The underside of a fine positioning unit holds actuators and sensor leads at up to 120 V, and this lid keeps fingers and glass dust away from them. It lies in a recess 2.5 mm deep, an octagon 145.2 mm across flats whose corners are cut by 29.3 mm and rounded to 6 mm, with M2.5 threads 66 mm from the middle on both axes. The opening to be covered, in the recess's floor, is an octagon 124 mm across flats whose corners are cut by 10 mm. The unit stands on the frame around the recess, so nothing of the lid or its screws may stand out; it carries no load, and 20 are needed a year.

With no load to carry, the lid is a flat sheet: 5052-H32, laser cut and anodised. At 2 mm it lies 0.5 mm below the frame's face, so the unit can't rock on it.

The outline is an octagon 144 mm across flats, which leaves 0.6 mm all round. Its corners are rounded to 5.5 mm to follow the recess. A closer fit would make the lid hard to lift out. Glass dust is finer than the gap, so what holds it back is the recess's floor, on which the lid lies. At the cut corners the lid overlaps the opening by only 0.7 mm, so it can't be much smaller.

Four countersunk M2.5 screws hold it. Their heads need about 1.4 mm of depth, so they end flush in 2 mm of sheet. In a 1 mm sheet they would stand out of it. Anodising insulates, and a chafed lead could put 120 V on a lid that isn't earthed. So the countersinks are cut after the anodising, in a jig, which leaves them bare; the screws then bond the lid to the frame, which is earthed. This needs bare threads in the frame too: its designer is asked to plug the four M2.5 holes while the frame is anodised.

The model, in CadQuery:

```python
"""Piezo cover."""

import cadquery as cq

CLEAR = {2: 2.4, 2.5: 2.9, 3: 3.4, 4: 4.5, 5: 5.5, 6: 6.6}
CONE = 2.24  # countersunk head over thread size, ISO 10642
PLATFORM = 144
PLATFORM_CORNER = 29
PLATFORM_R = 5.5
PIEZO_COVER_T = 2
PIEZO_COVER_SCREW = 66


def diagonal(x, y):
    return [(x, y), (-x, -y)]


PIEZO_COVER_SCREWS = diagonal(PIEZO_COVER_SCREW, 0) + diagonal(0, PIEZO_COVER_SCREW)


def octagon(size, corner):
    a, b = size / 2, size / 2 - corner
    return [(a, -b), (a, b), (b, a), (-b, a), (-a, b), (-a, -b), (-b, -a), (b, -a)]


sheet = (
    cq.Workplane("XY")
    .polyline(octagon(PLATFORM, PLATFORM_CORNER))
    .close()
    .extrude(PIEZO_COVER_T)
    .edges("|Z")
    .fillet(PLATFORM_R)
)
sheet = (
    sheet.faces("<Z")
    .workplane(origin=(0, 0, 0))
    .pushPoints(PIEZO_COVER_SCREWS)
    .cskHole(CLEAR[2.5], CONE * 2.5, 90)  # cut after the anodising: bare, so the screws earth the lid
)

result = sheet
```
